Design the seat on which a guide robot's head is screwed. It closes the top of the neck, a bent channel of 2 mm mild steel, and becomes part of it for good.

Datum: the centre of the cable way, in the plane of the head's back.
- The channel is 147.6 mm wide inside. Its two cheeks are cut parallel to the head's back over 47 mm, from y −25 to y 22.
- The head is held by four M4 screws at x ±58, y ±14. They come from inside the head, and the neck is closed behind, so no nut can be held there.
- Cables pass through an 18 mm hole at the datum.
- Worst load: 90 N on the head's top edge, 186 mm above the datum. Beyond that the robot tips.

120 a year.

This is a flat plate welded between the channel's cheeks. S235 matches the neck for welding, and laser cutting gives the outline and all holes in one step.

At 147.6 × 48 mm it fills the channel's width and matches the length of the cut cheeks to about 2 mm. The fillets are laid from below, so the head's seat remains flat.

With no access for nuts, the plate itself is tapped. At 4 mm thick, an M4 screw finds 5.7 turns of thread.

A 90 N push at the top edge gives 90 × 186 = 17 N m. Over rows 28 mm apart, that is about 300 N on each screw. The screws sit 15.8 mm from the cheeks, so the plate bends there with about 300 × 15.8 / 64 = 74 MPa, counting a 24 mm strip for each screw. Yield is 235.

The 18 mm cable hole lies midway between the screws. If the thin cheeks turn with the plate, the 15 mm strips beside the hole see up to 300 × 15.8 / 40 = 119 MPa, still well within yield. Corners are rounded to 4 mm.

CAD program (CadQuery, mm):

```python
"""Neck flange. Welded into the top of the channel; the head is screwed to it.

The brief's datum lies at (0, -24, 4) here; the head sits on the upper face, z = 4.
"""

import cadquery as cq

SLIP = 0.2
FRAME_T = 2
NECK_CHANNEL = (152 - 2 * SLIP, 48)
NECK_FLANGE = (48, 4)
HEAD_BOLTS, HEAD_CABLE, HEAD_CABLE_D = [(x, v) for x in (-58, 58) for v in (-38, -10)], (0, -24), 18

flange = (
    cq.Workplane("XY")
    .center(*HEAD_CABLE)
    .rect(NECK_CHANNEL[0] - 2 * FRAME_T, NECK_FLANGE[0])
    .extrude(NECK_FLANGE[1])
    .edges("|Z")
    .fillet(4)
)

# Round holes
flange = flange.cut(
    cq.Workplane("XY").pushPoints(HEAD_BOLTS).circle(4 / 2).extrude(NECK_FLANGE[1])
).cut(
    cq.Workplane("XY").pushPoints([HEAD_CABLE]).circle(HEAD_CABLE_D / 2).extrude(NECK_FLANGE[1])
)

result = flange
```
